- Holds the fixed end of the wire rope that a prosthetic arm's wearer tugs to free or lock the elbow.
- Sits on the front of the nylon upper-arm socket, on a flat spot about 10 mm wide with an M3 threaded insert at its centre. The socket curves away round the spot, so the part may overhang it. An M3 button-head screw is stocked for it (head 5.7 mm across).
- The rope is 1.6 mm stainless and leaves along the flat, toward the elbow. It must pass beside the screw, not over it. It hangs to the elbow in a slack bow, which the other hand pulls away from the arm: each tug swings the rope about 40 degrees off the flat.
- A normal pull is up to 20 N.
- Sleeves slide over it: stay within 6 mm of the flat, with no loose strands showing.
- Sweat and rain; 60 a year.

The rope has to be held beside one screw, in little height. I mill the anchor from stainless 303, which cuts well, and passivate it against sweat.

It is a flat eye, 1.5 mm thick, next to a block 4.4 mm square and 13.1 mm long. The rope lies in a 1.7 mm hole through the whole block and is soldered there, so no clamp screw or crimp stands out. The hole leaves 1.35 mm of steel all round.

The block starts 3.0 mm from the screw's axis, which just clears the 5.7 mm head. The rope's line is then 5.2 mm off the screw, and 20 N turns the anchor with only 0.1 N m, which the clamped eye takes. At 4.4 mm, the block is the highest point and stays under the 6 mm limit.

Each tug bends the rope over the hole's mouth toward the elbow, and a square edge there would fray it. So the mouth is rounded by 0.5 mm, and I keep flux and solder out of the last 3 mm, which leaves 10 mm soldered. The rope still flexes there, so look for broken wires at each service. Square top edges would catch a sleeve, so the block's are rounded by 0.5 mm too.

CAD program (FreeCAD, mm):

```python
"""Cable anchor."""

import math
import FreeCAD as App
import Part
from FreeCAD import Vector


def rod(d, a, b):
    axis = Vector(*b) - Vector(*a)
    return Part.makeCylinder(d / 2, axis.Length, Vector(*a), axis)


def disc(d, z0, z1, at=(0, 0)):
    return rod(d, (*at, z0), (*at, z1))


def slab(xs, ys, zs):
    size = [abs(b - a) for a, b in (xs, ys, zs)]
    return Part.makeBox(*size, Vector(min(xs), min(ys), min(zs)))


def outline(*arcs):
    """A flat face through arcs (u, v, radius, start angle, end angle), joined by lines."""
    points = [
        [Vector(u + r * math.cos(math.radians(t)), v + r * math.sin(math.radians(t)), 0) for t in (a, (a + b) / 2, b)]
        for u, v, r, a, b in arcs
    ]
    edges = []
    for i, arc in enumerate(points):
        following = points[(i + 1) % len(points)]
        edges.append(Part.Arc(*arc).toShape())
        edges.append(Part.LineSegment(arc[2], following[0]).toShape())
    return Part.Face(Part.Wire(edges))


ANCHOR_T, ANCHOR_EYE, ANCHOR_CABLE = 4.4, 1.5, (5.2, 2.2)  # the lock cable's hole: y, z

y, z = ANCHOR_CABLE
profile = outline(
    (0, 0, 3.6, 180, 360),
    (3.6 - 0.8, y + 2.2 - 0.8, 0.8, 0, 90),
    (-9.5 + 0.8, y + 2.2 - 0.8, 0.8, 90, 180),
    (-9.5 + 0.8, y - 2.2 + 0.8, 0.8, 180, 270),
    (-3.6 - 1.4, y - 2.2 - 1.4, 1.4, 90, 0),
)
anchor = profile.extrude(Vector(0, 0, ANCHOR_T))
for tool in (slab((-12, 6), (-6, y - 2.2), (ANCHOR_EYE, 6)), disc(3.2, -1, 6), rod(1.7, (-10, y, z), (4, y, z))):
    anchor = anchor.cut(tool)
anchor = anchor.removeSplitter()

mouth = [e for e in anchor.Edges if isinstance(e.Curve, Part.Circle) and abs(e.CenterOfMass.x + 9.5) < 1e-3]
anchor = anchor.makeFillet(0.5, mouth)  # the mouth that each tug bends the rope over; no solder in the last 3 mm
top = [e for e in anchor.Edges if abs(e.CenterOfMass.z - ANCHOR_T) < 1e-3]
anchor = anchor.makeFillet(0.5, top)  # sleeves slide over the block

result = anchor
Part.show(result)
```
